The rear section of a hydraulic orbital motor holds the rotary valve and takes both hoses. Depths run from its front joint face; the port side is at -90°.

- Disc valve: 59.9 mm across, turning, 20 mm deep.
- Balance ring behind it: 48.34 mm diameter to 25.7 deep, 44.94 to 31.5, 26.34 to 51. It slides, with 2 mm O-rings on the two smaller diameters. A 15 mm spring behind it ends at 52; a 4 mm pin at radius 17.2, 90°, stops it turning.
- Port A feeds the space round the disc, B the space round the ring's narrow part.
- Port face 53 mm from the axis: G1/2 ports at x -16, depth 16.5 (A) and x 16, depth 37.5 (B), 15 mm of full thread; M10 holes at x 21.5, depth 11.5 and x -21.5, depth 42.5.
- Each port also opens to the joint face at radius 37: A at -105°, B at -75°.
- M10 tie bolts from the rear, 104 mm circle, 45°; dowels 5 mm, radius 49, 56° and 146°.
- A 41 x 47 mm label at the rear.
- 250 bar at either port.

All the valve's bores are stepped down from the joint face, 60, 48.4, 45 and 26.4 mm, so that one holding on the lathe keeps them in line. Most steps have a lead-in for the ring and its O-rings. The floor of the outer O-ring's gland keeps an almost square edge.

The shape outside is complex and the loads are moderate, so it is sand cast in ductile iron. The sides slope in towards the rear, between four ribbed lugs, to save iron where the bores get narrower. About 9.6 mm remains between the 45 mm bore's corner and the slope.

A flat pad, 70 mm wide, carries the ports. Their passages are drilled straight in, 12 mm for A and 11 mm for B, and two 4 mm holes from the joint face meet the ports behind their full thread.

Spot faces 28 mm wide and 9.4 mm deep sink the bolt heads below the rear face and take a socket. A raised boss, 44 x 50 mm, gives the label a flat seat.

The part in build123d (millimetres):

```python
"""Valve housing. Its rear is at z = 0, its front joint face at z = VALVE_H."""

import math
from build123d import *

VALVE_H = 59.4
BODY, LUG_R, DRAFT = 103, 12, 1
BOLT_CIRCLE = 104
BOLT_HOLE = 10.5
BOLT_SEAT = 9.4
SPOT_D = 28
BOLT_XY = BOLT_CIRCLE / 2 * math.sqrt(0.5)
BOLTS = [(x * BOLT_XY, y * BOLT_XY) for x, y in ((1, 1), (-1, 1), (-1, -1), (1, -1))]
DOWEL_D = 5
DOWEL_R = 49
DOWEL_ANGLES = (56, 146)
DOWEL_DEPTH = 12
PRESS, SLIP = -0.03, 0.03  # reamed holes for pins
TAP_LEAD, TAP_ROOM = 2.5, 1.75  # pitches: the tap goes past the full thread, and the drill past the tap
COVE = 2
LEAK_ANGLES = (-110, -70)  # check balls in the plate in front; each hole opens CHECK_TURN degrees beside its ball, which would else close it
BALL_R = 37
CHECK_D = 4
CHECK_TURN = 5
DISC_D = 60
STEPS = [(DISC_D, 23), (48.4, 28.5), (45, 44), (26.4, 52)]  # the valve housing's bores and their depths
OUTER_RING = 45
RING_HOLES = 12
RING_HOLE_R = 17.2
GUIDE_D = 4
GUIDE_DEPTH = 10
PAD_Y, PAD_W, PAD_R, PAD_MID = 53, 70, 14, 32.4
PORT_D, PORT_PITCH, PORT_TAP, PORT_X, PORT_STAGGER = 20.955, 1.814, 15, 16, 21
PORTS = [(-PORT_X, PAD_MID + PORT_STAGGER / 2), (PORT_X, PAD_MID - PORT_STAGGER / 2)]  # A, B
PASSAGES = [(12, 38), (11, 45)]  # diameter and depth behind A and B
MANIFOLD_D, MANIFOLD_TAP, MANIFOLD_SINK, MANIFOLD_X, MANIFOLD_STAGGER = 10, 12, 11, 21.5, 31
MANIFOLD = [(side * MANIFOLD_X, PAD_MID + side * MANIFOLD_STAGGER / 2) for side in (1, -1)]
SLOPE_TOP, BOSS_W, BOSS_L, BOSS_H, RIB_W = 33, 44, 50, 2, 16
LABEL_PIN = 1.6
LABEL_PIN_L = 4
LABEL_PITCH = (35, 41)
LABEL_PINS = [(x * LABEL_PITCH[0] / 2, y * LABEL_PITCH[1] / 2) for x in (-1, 1) for y in (-1, 1)]
UP, DOWN = (Align.CENTER, Align.CENTER, Align.MIN), (Align.CENTER, Align.CENTER, Align.MAX)
LEAN, FLIP = math.tan(math.radians(DRAFT)), Rot(180, 0, 0)


def polar(r, angle):
    return r * math.cos(math.radians(angle)), r * math.sin(math.radians(angle))


def turned(*points):
    """A solid of revolution from (diameter, z) corners."""
    with BuildPart() as part:
        with BuildSketch(Plane.XZ):
            Polygon(*[(d / 2, z) for d, z in points], align=None)
        revolve(axis=Axis.Z)
    return part.part


def drilled(d, depth):
    """A blind hole down from z = 0, with the point of a 140 degree drill."""
    return turned((0, 0), (0, -depth - d / 2 * math.tan(math.radians(20))), (d, -depth), (d, 0))


def tap_depths(full, pitch):
    """How deep tap and drill go for this length of full thread."""
    return full + TAP_LEAD * pitch, full + (TAP_LEAD + TAP_ROOM) * pitch


def tapped(d, pitch, full):
    core, (depth, deep) = core_of(d, pitch), tap_depths(full, pitch)
    return turned((0, 0), (0, -deep - core / 2 * math.tan(math.radians(20))), (core, -deep), (core, -depth), (d, -depth), (d, 0))


def core_of(d, pitch):
    return round(d - pitch, 1) if d < 14 else round(2 * (d - pitch)) / 2


def section():
    """The body's outline: four lugs, joined by bulging arcs that touch them."""
    flat = BODY / 2 - LUG_R
    back = (2 * BOLT_XY**2 - flat**2) / (2 * (flat - BOLT_XY))  # from the axis to an arc's centre
    way = Vector(BOLT_XY, BOLT_XY + back).normalized() * LUG_R
    x, y, corner = BOLT_XY + way.X, BOLT_XY + way.Y, BOLT_XY + LUG_R * math.sqrt(0.5)
    with BuildSketch() as outline:
        with BuildLine():
            for arc in (((y, x), (corner, corner), (x, y)), ((x, y), (0, BODY / 2), (-x, y))):
                for k in range(4):
                    ThreePointArc(*[Vector(p).rotate(Axis.Z, 90 * k) for p in arc])
        make_face()
    return outline.sketch


def drafted(outline, top, height):
    """A cast prism that hangs from its parting plane."""
    with BuildPart() as part:
        with BuildSketch(Plane.XY.offset(top)):
            add(outline)
        extrude(amount=-height, taper=DRAFT)
    return part.part


def side_place(x, y, z):
    """A place on the port side, its z pointing out."""
    return Pos(x, -y, z) * Rot(90, 0, 0)


DOWELS = [polar(DOWEL_R, a) for a in DOWEL_ANGLES]


def dowel_holes(z, way, fit):
    """In the joint face at z, for the dowels of the plate next to it."""
    return [Pos(x, y, z) * way * drilled(DOWEL_D + fit, DOWEL_DEPTH) for x, y in DOWELS]


RING_HOLE_PLACES = [polar(RING_HOLE_R, 90 + 360 * k / RING_HOLES) for k in range(RING_HOLES)]


def valve_housing_casting(pad_y=PAD_Y):
    with BuildPart(mode=Mode.PRIVATE) as rear:  # the sides slope in to the label's boss, between four lugs and their ribs
        with BuildSketch(Plane.XY.offset(BOSS_H)):
            Rectangle(BOSS_W + 2, BOSS_L + 2)
        with BuildSketch(Plane.XY.offset(SLOPE_TOP)):
            Rectangle(BODY + 2, BODY + 2)
        loft()
        with Locations((0, 0, SLOPE_TOP)):
            Box(BODY + 2, BODY + 2, VALVE_H, align=UP)
        with BuildSketch(Plane.XY.offset(SLOPE_TOP)) as ribs:
            with Locations(*BOLTS):
                Circle(LUG_R + 0.3)
            Rectangle(BOLT_CIRCLE, RIB_W, rotation=45)
            Rectangle(BOLT_CIRCLE, RIB_W, rotation=-45)
            fillet(ribs.vertices().filter_by(lambda v: 20 < math.hypot(v.X, v.Y) < BOLT_CIRCLE / 2 - 8), 6)
        extrude(amount=BOSS_H + 2 - SLOPE_TOP, taper=DRAFT)
    with BuildPart() as part:
        add(drafted(section(), VALVE_H, VALVE_H))
        add(rear.part, mode=Mode.INTERSECT)
        with BuildSketch(Plane.XZ.offset(pad_y)) as pad:
            Polygon(*[(side * (PAD_W / 2 - (VALVE_H - z) * LEAN), z) for side, z in ((-1, BOSS_H), (1, BOSS_H), (1, VALVE_H), (-1, VALVE_H))], align=None)
            fillet(pad.vertices().group_by(Axis.Y)[0], PAD_R)
        extrude(amount=BOLT_XY - 6 - pad_y)
        with BuildSketch(mode=Mode.PRIVATE) as blend:  # coves beside the port pad
            add(section())
            Rectangle(PAD_W, PAD_Y, align=(Align.CENTER, Align.MAX))
            fillet(blend.vertices().filter_by(lambda v: abs(abs(v.X) - PAD_W / 2) < 0.01 and v.Y > -PAD_Y + 1), COVE)
            offset(amount=-0.1)
            split(bisect_by=Plane.XZ.offset(BOLT_XY + LUG_R / 2))
        add(drafted(blend.sketch, VALVE_H, VALVE_H - BOSS_H - PAD_R))
        with BuildSketch(Plane.XY.offset(SLOPE_TOP)):
            with Locations((0, -BOLT_XY)):
                Rectangle(BOSS_W + 4, BOLT_XY, align=(Align.CENTER, Align.MIN))
        extrude(amount=BOSS_H - SLOPE_TOP, taper=DRAFT)
        with BuildSketch(Plane.XY.offset(BOSS_H)):
            RectangleRounded(BOSS_W, BOSS_L, 3)
        extrude(amount=-BOSS_H, taper=DRAFT)
    return part.part


VALVE_BORES = [(STEPS[0][0] + 1, VALVE_H)]
for (d, depth), above in zip(STEPS, (0, *[depth for _, depth in STEPS])):  # each step has a lead-in, but the floor of the O-ring's gland: its edge is only broken
    wider, lead = (0.2, 0.1) if d == OUTER_RING else (1, 1.2)
    VALVE_BORES += [(d + wider, VALVE_H - above)] * (above > 0) + [(d, VALVE_H - above - lead), (d, VALVE_H - depth)]
CHECK_HOLES = [(polar(BALL_R, a + side * CHECK_TURN), VALVE_H - z) for a, side, (_, z) in zip(LEAK_ANGLES, (1, -1), PORTS)]

with BuildPart() as part:
    add(valve_housing_casting())
    add(turned((0, VALVE_H), *VALVE_BORES, (0, VALVE_BORES[-1][1])), mode=Mode.SUBTRACT)
    with Locations(*BOLTS):
        Hole(BOLT_HOLE / 2)
        Cylinder(SPOT_D / 2, BOLT_SEAT, align=UP, mode=Mode.SUBTRACT)
    for (x, z), passage in zip(PORTS, PASSAGES):
        with Locations(side_place(x, PAD_Y, z)):
            add(tapped(PORT_D, PORT_PITCH, PORT_TAP), mode=Mode.SUBTRACT)
            add(drilled(*passage), mode=Mode.SUBTRACT)
    with Locations(*[side_place(x, PAD_Y, z) for x, z in MANIFOLD]):
        add(tapped(MANIFOLD_D, 1.5, MANIFOLD_TAP), mode=Mode.SUBTRACT)
        Cone(0, MANIFOLD_SINK / 2, MANIFOLD_SINK / 2, align=DOWN, mode=Mode.SUBTRACT)
    add(dowel_holes(VALVE_H, Rot(), SLIP), mode=Mode.SUBTRACT)
    for (x, y), depth in CHECK_HOLES:
        with Locations((x, y, VALVE_H)):
            add(drilled(CHECK_D, depth), mode=Mode.SUBTRACT)
    with Locations((*RING_HOLE_PLACES[0], VALVE_H - STEPS[2][1])):
        add(drilled(GUIDE_D + PRESS, GUIDE_DEPTH), mode=Mode.SUBTRACT)
    with Locations(*[Pos(p) * FLIP for p in LABEL_PINS]):
        add(drilled(LABEL_PIN, LABEL_PIN_L + 1), mode=Mode.SUBTRACT)

result = part.part
```
